This closes the rear of a motor that gets hosed down, IP66, and comes off whenever the motor is changed. 3,000 a year.

The housing's rim is a crowned square: 125 mm across at the middle of its sides and 114.6 at the corners, with corners rounded to 2.5 mm. On top, the flat pad that carries the connectors runs out to the rim, and stands 0.5 mm outside this square at its middle and about 3 mm at its ends. The rim has four M3 threads, 8 mm deep, at ±55.6 mm by ±34 mm from the centre. A foam gasket 2 mm thick lies on the rim, inside the screws, and seals well at 1.4 mm; crushed further it won't recover. The lid must also be earthed through the housing, whose rim is bare metal. Nothing should stick out behind, where hoses and sleeves catch.

The lid is cast in A380 to its final form, with 3 degrees of draft and a 1 mm radius on the outer edge, so no face needs milling.

It follows the housing's crowned square and is 4.5 mm thick. The end of the connector pad stays uncovered; it is solid metal there, outside the gasket. A rebate 1.4 mm deep takes the gasket. Outside it, a rim 1.3 mm wide and four pads round the screws seat on bare metal. They stop the foam at 1.4 mm however hard the screws are driven, and they carry the earth. The underside is therefore masked when the lid is powder coated.

Over the gasket 3.1 mm of metal remains, enough to keep the lid stiff between screws. The holes are 3.3 mm, countersunk to 7 mm, so M3 heads lie flush. At the pads the full thickness leaves 2.75 mm under each countersink.

The part in CadQuery (millimetres):

```python
"""Rear lid."""

import math
import cadquery as cq

LID_REBATE = 1.4
MOTOR_HALF, MOTOR_CORNER, MOTOR_CORNER_R = 62.2, 57, 2.5  # crowned square: at the middle of a side, at a corner
REAR_SWELL = 0.3
LID_Y = 338
END_Y = 342.5
LID_SCREW_AT = (55.6, 34)
LID_RIM, LID_PAD_D = 1.3, 5  # on these the lid seats, outside its gasket
LID_THICKNESS = END_Y - LID_Y


def polar(r, degrees):
    return r * math.cos(math.radians(degrees)), r * math.sin(math.radians(degrees))


def motor_outline(grow=0):
    """The motor's square with its crowned sides."""
    half, corner = MOTOR_HALF + grow, MOTOR_CORNER + grow
    outline = cq.Sketch()
    for angle in range(0, 360, 90):
        outline = outline.arc(
            polar(corner * math.sqrt(2), angle - 45),
            polar(half, angle),
            polar(corner * math.sqrt(2), angle + 45),
        )
    return outline.assemble().vertices().fillet(MOTOR_CORNER_R).reset()


LID_SCREWS = [(x * LID_SCREW_AT[0], y * LID_SCREW_AT[1]) for x in (-1, 1) for y in (-1, 1)]


def lid_rebate_outline():
    """Inside the lid's rim and the pads of its screws."""
    return (
        motor_outline(REAR_SWELL - LID_RIM)
        .push([(x + math.copysign(LID_PAD_D, x), y) for x, y in LID_SCREWS])
        .slot(2 * LID_PAD_D, LID_PAD_D, mode="s")
        .reset()
        # the sharp corners, where the pads meet the rim
        .vertices()
        .filter(lambda v: abs(v.Center().x) > LID_SCREW_AT[0] + 1 and abs(v.Center().y) < LID_SCREW_AT[1] + LID_PAD_D)
        .fillet(1)
        .reset()
    )


def make_rear_lid():
    lid = (
        cq.Workplane("XY")
        .placeSketch(motor_outline(REAR_SWELL))
        .extrude(LID_THICKNESS, taper=3)
        .faces(">Z")
        .edges()
        .fillet(1)
    )
    rebate = cq.Workplane("XY").placeSketch(lid_rebate_outline()).extrude(LID_REBATE, taper=5)
    lid = lid.cut(rebate)
    screw = (
        cq.Workplane("XZ")
        .polyline([(0, 0), (1.65, 0), (1.75, LID_THICKNESS - 1.75), (3.5, LID_THICKNESS), (0, LID_THICKNESS)])
        .close()
        .revolve(360, (0, 0), (0, 1))
    )
    for x, y in LID_SCREWS:
        lid = lid.cut(screw.translate((x, y, 0)))
    return lid


result = make_rear_lid()
```
